Two rails a robot, 300 a year, carry the lower electronics shelf and tie the frame's posts together sideways.

The posts are 25 mm square steel tubes, welded construction, with centres 160 mm apart. One rail joins the front pair and one the rear pair. The shelf lies on top of both rails, 240 mm above the floor, and is held to each by two M5 screws from above, 25 mm to either side of the robot's middle. They are undone for service, and nobody can reach a nut from below.

Shelf and electronics weigh about 1.5 kg. A visitor's push on the robot bends each end of a rail by 6 N m at worst. The frame is powder coated after welding and stays indoors.

The posts leave 135 mm between their faces, so each rail is a straight piece of that length, sawn square and welded at both ends. I use 25 × 25 × 1.5 mm mild steel tube: it meets the posts flush at front and back and welds to them without a change of metal.

Strength isn't the issue. The section modulus is about 1,000 mm³, so 6 N m gives 6 MPa, and the shelf adds only some 15 N over both rails.

A 1.5 mm wall is too thin for an M5 thread. The top face therefore has two 7 mm holes, 50 mm apart, for blind rivet nuts, which need no access from below. There are 22 mm of height inside the tube for their bodies. The holes also let the air out while the ends are welded shut, so no separate vent is drilled.

CAD program (OpenSCAD, mm):

```openscad
// Cross rail. z runs along it from its right end to the robot's left, and y points up.

$fn = 96;
eps = 0.01;

SIDES = [1, -1];  // the robot's left, then its right
TUBE = 25;
TUBE_WALL = 1.5;
TUBE_R = 2;
POST_X = 80;
RIVET_X = [25, 45];
RIVET_HOLE = 7;

module rounded_square(size, r) {
    offset(r = r)
        square(size - 2 * r, center = true);
}

module make_tube(length) {
    linear_extrude(length)
        difference() {
            rounded_square(TUBE, TUBE_R);
            rounded_square(TUBE - 2 * TUBE_WALL, TUBE_R - TUBE_WALL);
        }
}

CROSS_RAIL_L = 2 * POST_X - TUBE;

module rail_places(level) {
    for (s = SIDES)
        translate([0, TUBE / 2, CROSS_RAIL_L / 2 + s * RIVET_X[level]])
            rotate([-90, 0, 0])
                children();
}

level = 0;

difference() {
    make_tube(CROSS_RAIL_L);
    rail_places(level)
        translate([0, 0, -2 * TUBE_WALL])
            cylinder(h = 2 * TUBE_WALL + eps, r = RIVET_HOLE / 2);
}
```
